Final gear and shaft of a servo: 1.35 N m at stall, with 166 N sideways on the horn. Datum: axis, z=0 at the wheel's underside.

It is driven at 10.6 mm centres by a 13-tooth pinion, module 0.4, 20°, shift +0.35, teeth from z=0.1 to 4.25; we need 40 teeth. Above that pinion a Ø14.2 wheel turns up to z=6.25; below, a Ø15.4 wheel passes at z=-3.4 to -2.2, both on the pinion's axis. Bearings: 4x10x3 at z=-6.8 to -3.8, 6x12x3 at z=6.45 to 9.45, with a 5.8x0.7 rubber ring above.

The horn wants 25 spline teeth, 5.9/5.3 mm, 3.8 long, ending at z=15.8, and an M3 thread. From below comes a split 2.5 mm sensor shaft up to z=-0.4, its 3 mm long flat 0.79 off axis; no play allowed. A 2x6 stop pin at radius 5.7 hangs 3.5 below the wheel, 90° clockwise from that flat, seen from above. 20,000 yearly.

Tooth force is 1,350 / 8 = 169 N, about 1,600 MPa of contact stress on 3.7 mm of face, so the wheel must be hard. I use 16MnCr5 and harden only the wheel; spline and thread stay tough.

Spline, sensor socket and a weight-saving pocket all open along the axis, so metal injection moulding forms them together. Teeth are hobbed and both journals ground, 0.01 mm under the bearing bores, so the shaft slides in by hand.

The neighbouring wheels set the shaft: a 6.7 mm collar clears the upper one by 0.14 mm, a 5.4 mm neck the lower by 0.22. The sensor shaft is led by a 2.75 mm guide into a socket with one flat. A land opposite leaves 1.95 mm for a shaft 2.04 across, so the split end is pinched.

The pocket is 2.3 deep and leaves a 4.4 mm web for the stop pin, whose hole steps from 2.03 to 1.85 and so limits its depth. The spline runs out on a cone that leads the rubber ring over it.

The part in CadQuery (millimetres):

```python
"""Output gear."""

import cadquery as cq
from math import acos, cos, degrees, pi, radians, sin, tan

DRAFT = 1.0
DECK_Z = 22.1
OUTPUT_BACKLASH = 0.02
PRESSURE_ANGLE = 20
MODULE, TEETH, SHIFT = 0.4, 40, -0.35
OUTPUT_T = 3.8
OUTPUT_Z = 25.9
EDGE = 0.15  # lead-in on small turned parts
LOWER_BEARING_BORE, LOWER_BEARING_W, UPPER_BEARING_BORE = 4, 3, 6  # open MR104 and MR126, static ratings 270 and 295 N
JOURNAL_PLAY = 0.01
LOWER_JOURNAL_D, UPPER_JOURNAL_D = LOWER_BEARING_BORE - JOURNAL_PLAY, UPPER_BEARING_BORE - JOURNAL_PLAY
NECK_D, COLLAR_D, COLLAR_TOP, JOURNAL_TOP, RUN_OUT_L = 5.4, 6.7, 6.3, 10.9, 1.0
SHAFT_L, THREAD_D, THREAD_L, TAP_DRILL_D, TAP_DRILL_L = 15.8, 3.0, 5.0, 2.5, 7.0
SPLINE_TEETH = 25
SPLINE_D = 5.9
SPLINE_ROOT_D = 5.3
SPLINE_LAND = 0.14
SOCKET_D, SOCKET_FLAT, SOCKET_L, SOCKET_LEAD_IN, GUIDE_D, GUIDE_L = 2.55, 0.75, 2.5, 0.1, 2.75, 4.4  # a round guide, then a socket with one flat for the potentiometer
SOCKET_LAND, SOCKET_LEAD_L = 1.2, 0.5  # a narrow land opposite the flat pinches the split shaft
POCKET_INSIDE_D, POCKET_OUTSIDE_D, POCKET_DEPTH, POCKET_R, PIN_WEB_W = 6.8, 12.2, 2.3, 0.8, 4.4
STOP_R = 5.7
STOP_PIN_DEPTH = 2.5
STOP_HOLE_D, STOP_DRILL_D = 2.03, 1.85  # drilled through, and reamed to a step for the pin
LOWER_BEARING_Z = DECK_Z - LOWER_BEARING_W
NECK_L = OUTPUT_Z - DECK_Z
TAIL_L = OUTPUT_Z - LOWER_BEARING_Z


def level(z):
    return cq.Workplane("XY", origin=(0, 0, z))


def half_tooth(d):
    """Half the angle that an involute tooth takes up on the diameter d."""
    pitch_d, angle = MODULE * TEETH, radians(PRESSURE_ANGLE)
    thickness = MODULE * (pi / 2 + 2 * SHIFT * tan(angle)) - OUTPUT_BACKLASH
    roll = acos(min(1, pitch_d * cos(angle) / d))
    return degrees(thickness / pitch_d + tan(angle) - angle - tan(roll) + roll)


def polar(d, angle):
    return (d / 2 * cos(radians(angle)), d / 2 * sin(radians(angle)))


def teeth():
    """The outline of a spur gear, with a tooth on +x."""
    outside, inside, step = MODULE * (TEETH + 2 + 2 * SHIFT), MODULE * (TEETH - 2.5 + 2 * SHIFT), 360 / TEETH
    flank = [(d, half_tooth(d)) for d in (inside, (inside + outside) / 2, outside)]
    outline = level(0).moveTo(*polar(inside, -flank[0][1]))
    for at in (k * step for k in range(TEETH)):
        rise, fall = ([polar(d, at + side * half) for d, half in flank] for side in (-1, 1))
        outline = (
            outline.threePointArc(rise[1], rise[2])
            .threePointArc(polar(outside, at), fall[2])
            .threePointArc(fall[1], fall[0])
            .threePointArc(polar(inside, at + step / 2), polar(inside, at + step - flank[0][1]))
        )
    return outline.close()


def serration():
    """Corners of the output spline, with a tooth on +x."""
    step, land = 360 / SPLINE_TEETH, degrees(SPLINE_LAND / SPLINE_D)
    tooth = [(SPLINE_ROOT_D, land - step / 2), (SPLINE_D, -land), (SPLINE_D, land), (SPLINE_ROOT_D, step / 2 - land)]
    return [polar(d, k * step + at) for k in range(SPLINE_TEETH) for d, at in tooth]


def flatted(z, d, flat, height, angle=0):
    """A round with one flat, which faces +y at that distance from the axis, with its walls leaning in by the angle."""
    lean = height * tan(radians(angle))
    side = [(-d, z), (flat, z), (flat - lean, z + height), (-d, z + height)]
    profile = [(0, z), (d / 2, z), (d / 2 - lean, z + height), (0, z + height)]
    barrel = cq.Workplane("XZ").polyline(profile).close().revolve(360, (0, 0, 0), (0, 1, 0))
    return barrel.intersect(cq.Workplane("YZ").polyline(side).close().extrude(d, both=True))


def pocket(inset):
    """The pocket round the neck, open at the stop pin's web, with its walls moved in by the inset."""
    return (
        cq.Sketch()
        .circle(POCKET_OUTSIDE_D / 2 - inset)
        .circle(POCKET_INSIDE_D / 2 + inset, mode="s")
        .push([(POCKET_OUTSIDE_D / 2, 0)])
        .rect(POCKET_OUTSIDE_D, PIN_WEB_W + 2 * inset, mode="s")
        .reset()
        .vertices()
        .fillet(POCKET_R - inset)
    )


SHAFT_BLANK = [(COLLAR_D, OUTPUT_T), (COLLAR_D, COLLAR_TOP), (UPPER_JOURNAL_D, COLLAR_TOP), (UPPER_JOURNAL_D, SHAFT_L - 0.6), (UPPER_JOURNAL_D - 0.7, SHAFT_L)]
TAIL_BLANK = [(NECK_D, 0), (NECK_D, -NECK_L), (LOWER_JOURNAL_D, -NECK_L), (LOWER_JOURNAL_D, 0.4 - TAIL_L), (LOWER_JOURNAL_D - 2 * EDGE, -TAIL_L)]


def output_hollows():
    """What the mould leaves hollow in the output gear, all open downward: the potentiometer's guide and socket, and a pocket round the neck."""
    ledge = GUIDE_L - TAIL_L
    guide = level(-TAIL_L).circle(GUIDE_D / 2).extrude(GUIDE_L)
    lead_in = cq.Solid.makeCone(GUIDE_D / 2 + EDGE, GUIDE_D / 2, 2 * EDGE, pnt=cq.Vector(0, 0, -TAIL_L))
    socket = flatted(ledge, SOCKET_D, SOCKET_FLAT, SOCKET_L).intersect(
        cq.Workplane(origin=(0, -SOCKET_LAND, ledge)).box(2 * SOCKET_D, SOCKET_D, SOCKET_L, centered=(True, False, False))
    )
    socket_lead = flatted(ledge, SOCKET_D + 1.6 * SOCKET_LEAD_IN, SOCKET_FLAT + SOCKET_LEAD_IN, SOCKET_LEAD_L, 20)
    pocket_top = pocket(POCKET_DEPTH * tan(radians(DRAFT))).moved(cq.Location(cq.Vector(0, 0, POCKET_DEPTH)))
    ring = level(0).placeSketch(pocket(0), pocket_top).loft(ruled=True)
    return guide.union(lead_in).union(socket).union(socket_lead).union(ring)


gear = (
    cq.Workplane("XZ")
    .polyline([(0, -TAIL_L), *[(d / 2, z) for d, z in TAIL_BLANK[::-1] + SHAFT_BLANK], (0, SHAFT_L)])
    .close()
    .revolve(360, (0, 0, 0), (0, 1, 0))
)
# The spline's flutes run out on a cone, which leads the shaft ring onto its journal
gear = gear.cut(level(JOURNAL_TOP).circle(COLLAR_D / 2).polyline(serration()).close().extrude(SHAFT_L - JOURNAL_TOP))
gear = gear.union(
    cq.Workplane(obj=cq.Solid.makeCone(UPPER_JOURNAL_D / 2, SPLINE_ROOT_D / 2 - 0.02, RUN_OUT_L, pnt=cq.Vector(0, 0, JOURNAL_TOP)))
)
gear = gear.union(teeth().extrude(OUTPUT_T))
gear = gear.cut(output_hollows())
# Horn thread, and the stop pin's stepped hole
gear = gear.cut(level(SHAFT_L).circle(TAP_DRILL_D / 2).extrude(-TAP_DRILL_L))
gear = gear.cut(level(SHAFT_L).circle(THREAD_D / 2).extrude(-THREAD_L))
gear = gear.cut(level(0).center(STOP_R, 0).circle(STOP_DRILL_D / 2).extrude(OUTPUT_T))
gear = gear.cut(level(0).center(STOP_R, 0).circle(STOP_HOLE_D / 2).extrude(STOP_PIN_DEPTH))

result = gear
```
